A spring lever drives the shaft of a high-voltage switch through this part, which turns with the shaft. Look from the lever's side with the switch closed; angles run anticlockwise from the horizontal.

- Shaft: 29.94 mm in diameter. It turns 60° clockwise to open.
- The lever turns 120° on the same shaft. It must run free for the first 60° each way, then take the shaft along.
- The lever drives by a round pin head, 20 mm in diameter, on a radius of 70 mm, at 135° when closed.
- A fixed pin, 16 mm in diameter, stands at 270° on the same radius. It must end the shaft's swing at both ends.
- Between a bearing's flange and the lever 13 mm is free, and both run close to this part.
- A wall stands 100 mm from the axis.
- Worst steady torque: 239 N m, of which 150 come from the handle and 89 from the spring.
- On opening, the lever strikes this part with 7 J while the spring pushes with 50 N m. The nearest crank on the shaft is 150 mm away. Shock absorbers slow the shaft before the fixed pin stops it.
- 40 a year.

Lost motion and end stop can both be curved slots in one plate. The disc is laser cut from 12 mm S355, which leaves 0.5 mm on each side in the 13 mm gap.

The driving slot is 22 mm wide and gives the 20 mm pin head 61° of travel, the 60° asked for and 1° of play. The stop slot is 17 mm wide and allows the fixed pin exactly 60°. Outside the wider slot 11 mm of rim remains. That makes the disc 184 mm in diameter, 8 mm clear of the wall.

The neighbours run too close for a hub or a raised weld. So the bore has a 4 mm bevel on both faces, where the welds to the shaft lie and are dressed flush. A laser can't hold the 0.06 mm of play on the shaft in 12 mm plate, so the bore is cut undersize and turned to 30 mm with its bevels. At the shaft's surface 239 N m is 16.0 kN. Two ring welds with a 2.8 mm throat have 530 mm², so they see 30 MPa.

The lever's blow loads them more. At worst the nearest crank stands still and the 150 mm of shaft up to it, with a stiffness of 42 400 N m per radian, takes all 7 J as twist. With the spring's push that is 820 N m, or 104 MPa in the welds. S355 yields in shear at about 205 MPa.

The part in CadQuery (millimetres):

```python
"""Drive disc. One slot lets the spring pin fly 15 degrees past dead centre before it strikes the closed switch open; the other is the travel stop."""

from math import cos, degrees, radians, sin
import cadquery as cq

SHAFT_D = 30
SHAFT_SWING, HANDLE_SWING = 60, 120
LOST_MOTION = HANDLE_SWING - SHAFT_SWING
DISC_T = 12
BIG_PIN = 16
DISC_WELD = 4
SPRING_R = 70
DEAD_CENTRE, STRIKER_D = 45, 20  # degrees of the lever from the closed end; the head of the spring pin
SPRING_ANGLE = 90 + DEAD_CENTRE


def polar(r, angle, along=0):
    """The point at a radius and angle, moved along the tangent."""
    a = radians(angle)
    return (r * cos(a) - along * sin(a), r * sin(a) + along * cos(a))


def arc_slot(radius, start, sweep, pin, play=0.4):
    """A slot in which a pin travels exactly the sweep."""
    short = degrees(play / 2 / radius)
    first, last = start + short, start + sweep - short
    middle = (first + last) / 2
    half = (pin + play) / 2
    return (
        cq.Workplane("XY")
        .moveTo(*polar(radius + half, first))
        .threePointArc(polar(radius + half, middle), polar(radius + half, last))
        .threePointArc(polar(radius, last, half), polar(radius - half, last))
        .threePointArc(polar(radius - half, middle), polar(radius - half, first))
        .threePointArc(polar(radius, first, -half), polar(radius + half, first))
        .close()
        .extrude(DISC_T)
    )


result = (
    cq.Workplane("XY")
    .circle(SPRING_R + 22)
    .circle(SHAFT_D / 2)
    .extrude(DISC_T)
    .edges(cq.selectors.RadiusNthSelector(0))
    .chamfer(DISC_WELD)  # the welds lie in these, dressed flush for the bush and the lever
    .cut(arc_slot(SPRING_R, SPRING_ANGLE - LOST_MOTION - 0.5, LOST_MOTION + 1, STRIKER_D, play=2))
    .cut(arc_slot(SPRING_R, -90, SHAFT_SWING, BIG_PIN, play=1))
)
```
